This is the first gear in a small right-angle gearbox that drives a robot car's wheel. Distances run along the motor's axis from the fixed pin on which the crown wheel turns.

- The motor's face is at 14 mm. Its 2 mm shaft reaches back to 4.5 mm and has a straight knurl, 2.15 mm across, near its end.
- The crown wheel has 24 teeth for a 2.67 to 1 reduction at module 0.5. They lie between 5.95 and 6.95 mm, with tips 1.85 mm and roots 3.1 mm from the motor's axis.
- The crown wheel's hub is 4.2 mm across, centred on the pin.
- Speed is 9,600 rpm, free at 6 V, and torque about 5.5 mN m at stall, as follows from the motor's 0.15 A free and 1.2 A stalled.
- It is fitted by hand press, without a gauge, and must end in the right place.
- It runs in silicone grease; 20,000 are needed a year.

A reduction of 2.67 from 24 teeth fixes nine teeth here. At stall they carry 5.5 / 2.25 = 2.4 N. With all of it at one tooth's tip, 1.1 mm above a root 0.77 mm thick, and on only the crown teeth's 1 mm of width, the root sees 6 x 2.4 x 1.1 / (1 x 0.77²) = 27 MPa. Acetal yields at about 60 MPa, so moulded acetal is strong enough, and it runs quietly in grease.

With so few teeth, the metal under them is the concern. Shifting the profile outward by 0.3 module puts the nominal root at a radius of 1.78 mm; the round gaps between the teeth dip to 1.66 mm, which leaves 0.69 mm around the bore. The tips reach 2.9 mm, 0.2 mm short of the crown wheel's roots.

The bore is 1.95 mm, a light press on the shaft, and the knurl bites into it. It is blind: the shaft stops on a 0.8 mm floor, which sets the position without a gauge. At 5 mm long, the pinion covers the crown teeth with over 1.5 mm to spare at each end and stays 1.6 mm from the hub. A 0.3 mm chamfer guides the shaft in.

CAD program (build123d, mm):

```python
"""Motor pinion. Pressed on until the shaft meets the floor of its bore.

z = 0 is its closed end, 3.7 mm from the crown wheel's pin, and +z points to the motor.
"""

import math
from build123d import *

CUT = Mode.SUBTRACT
PRESS = 0.05
LEAD = 0.3  # the lead-in chamfer of the bore
PIN_D = 2
MODULE, PRESSURE_ANGLE, SHIFT, WHEEL_ADDENDUM, BACKLASH, ROOT_ROUND = 0.5, 20, 0.3, 1.1, 0.08, 0.15
PINION_TEETH = 9
PINION_L, PINION_FLOOR = 5, 0.8


def polar(r, degrees):
    return r * math.cos(math.radians(degrees)), r * math.sin(math.radians(degrees))


def rod(d, z0, z1, at=(0, 0), end_d=None):
    """A cylinder along z, or a cone that ends at end_d."""
    plane, radii = Plane((*at, min(z0, z1)), x_dir=(1, 0, 0)), (d / 2, (end_d or d) / 2)[::1 if z1 > z0 else -1]
    return Solid.make_cone(*radii, abs(z1 - z0), plane) if end_d else Solid.make_cylinder(d / 2, abs(z1 - z0), plane)


def lead_in(d, z, way, at=(0, 0)):
    """The chamfer at the mouth of a bore that runs that way from z."""
    return rod(d + 2 * LEAD, z, z + way * LEAD, at, d)


def bore(d, mouth, end, at=(0, 0)):
    return [rod(d, mouth, end, at), lead_in(d, mouth, math.copysign(1, end - mouth), at)]


def involute(teeth, shift, turn=0):
    """A spur gear's outline, with a tooth on +x, then turned by that share of a pitch."""
    pitch = MODULE * teeth / 2
    base, tip, root = pitch * math.cos(math.radians(PRESSURE_ANGLE)), pitch + MODULE * ((1 if shift > 0 else WHEEL_ADDENDUM) + shift), pitch - MODULE * (1.25 - shift)
    unwound = lambda r: math.degrees(math.tan(math.acos(base / r)) - math.acos(base / r))
    thickness = MODULE * (math.pi / 2 + 2 * shift * math.tan(math.radians(PRESSURE_ANGLE))) - BACKLASH / 2
    half = lambda r: math.degrees(thickness / 2 / pitch) + unwound(pitch) - unwound(max(r, base))
    foot = root + ROOT_ROUND
    flank = (foot, (max(foot, base) + tip) / 2 - 0.1, tip)
    with BuildSketch() as outline:
        with BuildLine():
            for k in range(teeth):
                middle = 360 / teeth * (k + turn)
                ThreePointArc(*[polar(r, middle - half(r)) for r in flank])
                Line(polar(tip, middle - half(tip)), polar(tip, middle + half(tip)))
                falling = ThreePointArc(*[polar(r, middle + half(r)) for r in flank[::-1]])
                TangentArc(falling @ 1, polar(foot, middle + 360 / teeth - half(foot)), tangent=falling % 1)
        make_face()
    return outline.sketch


with BuildPart() as part:
    extrude(involute(PINION_TEETH, SHIFT, -PINION_TEETH / 4), amount=PINION_L)
    add(bore(PIN_D - PRESS, PINION_L, PINION_FLOOR), mode=CUT)

result = part.part
```
